- Covers half of a rover's front deck, left or right of its centreline. It comes off for access to the wiring while the arm stays in place.
- Datum: on the body's centreline at the rockers' axis, 12 mm ahead of the body's mid-length; x forward, y to the side.
- Reaches from a fixed cover ending at x = 52 to the nose at x = 189, and out to the wall at y = 150.
- The arm's turret stands at x = 135 on the centreline. Just above the deck it has a flange 82 mm across. Its leads come up between it and the nose, and loop back round its right side a few millimetres above the deck.
- Rests on folded tabs with M3 nuts at (59, 140), (160, 140) and (179, 60), and on a ledge along the rear edge near the centreline.
- The nuts' places may be off by half a millimetre, as the body is folded.
- Rubber trim 1 mm thick guards the edge at the turret.
- Carries no load but a hand. Four a year, two for each rover.

The plate must lift straight up past the turret's flange. Its radius is 41, so I cut the plate back to y = 46 and to x = 88. That leaves 5 mm at the side and 6 behind, each 1 less with the trim on. The cut-out is open to the nose, where the leads come up. From there they loop over the right half, so they are held up by hand while it comes off. Once past the flange, both halves go out sideways from under the arm.

It carries only a hand, so I chose 0.8 mm 5052 sheet, cut by laser. There is no fold, because that would make left and right two parts. The tabs and the ledge support the outer edge and parts of the front and rear ones, but the edge at the turret spans 113 mm from the ledge to the nose's tab. Under 20 N there, a strip 50 mm wide bears 0.57 N m, which is 106 MPa, and sags 4 mm. That is safe, as 5052-H32 yields at about 190 MPa. A hand that leans on it with 100 N brings 2.8 N m. That is 255 MPa even over the full width of 104 mm, and bends the plate for good. So the deck needs a label there against leaning.

Left and right are one part turned over. That works as long as neither face differs, so the screw holes are plain and take button heads; countersinks would make two parts of it. The holes are 4.2 for M3, which gives 0.6 mm a side for the folded body's scatter. A gap of 0.2 is left at the rear cover and between the two halves. The edges are broken on both faces for the same reason.

The part in CadQuery (millimetres):

```python
"""Deck plate. The left half of the deck, about z = 0; turned over, it is the right half. Both go on once the arm's leads are laid."""

import cadquery as cq

HALF_W = 150
NOSE = 189
COVER_T = 0.8
WELL_W = 92
WELL_BACK = 88
WELL_R = 6
DECK_BACK = 52
SEAM = 0.2
SCREW_IN = 10  # from the walls
PLATE_SCREWS = [(DECK_BACK + 7, HALF_W - SCREW_IN), (160, HALF_W - SCREW_IN), (NOSE - SCREW_IN, 60)]

back = DECK_BACK + SEAM
result = (
    cq.Workplane("XY", origin=(0, 0, -COVER_T / 2))
    .polyline([
        (back, SEAM / 2),
        (WELL_BACK, SEAM / 2),
        (WELL_BACK, WELL_W / 2),
        (NOSE, WELL_W / 2),
        (NOSE, HALF_W),
        (back, HALF_W),
    ])
    .close()
    .extrude(COVER_T)
    .edges(cq.selectors.NearestToPointSelector((WELL_BACK, WELL_W / 2, 0)))
    .fillet(WELL_R)
    .edges(cq.selectors.NearestToPointSelector((NOSE, HALF_W, 0)))
    .fillet(1)
    .faces(">Z")
    .workplane(origin=(0, 0, 0))
    .pushPoints(PLATE_SCREWS)
    .hole(4.2)
)
```
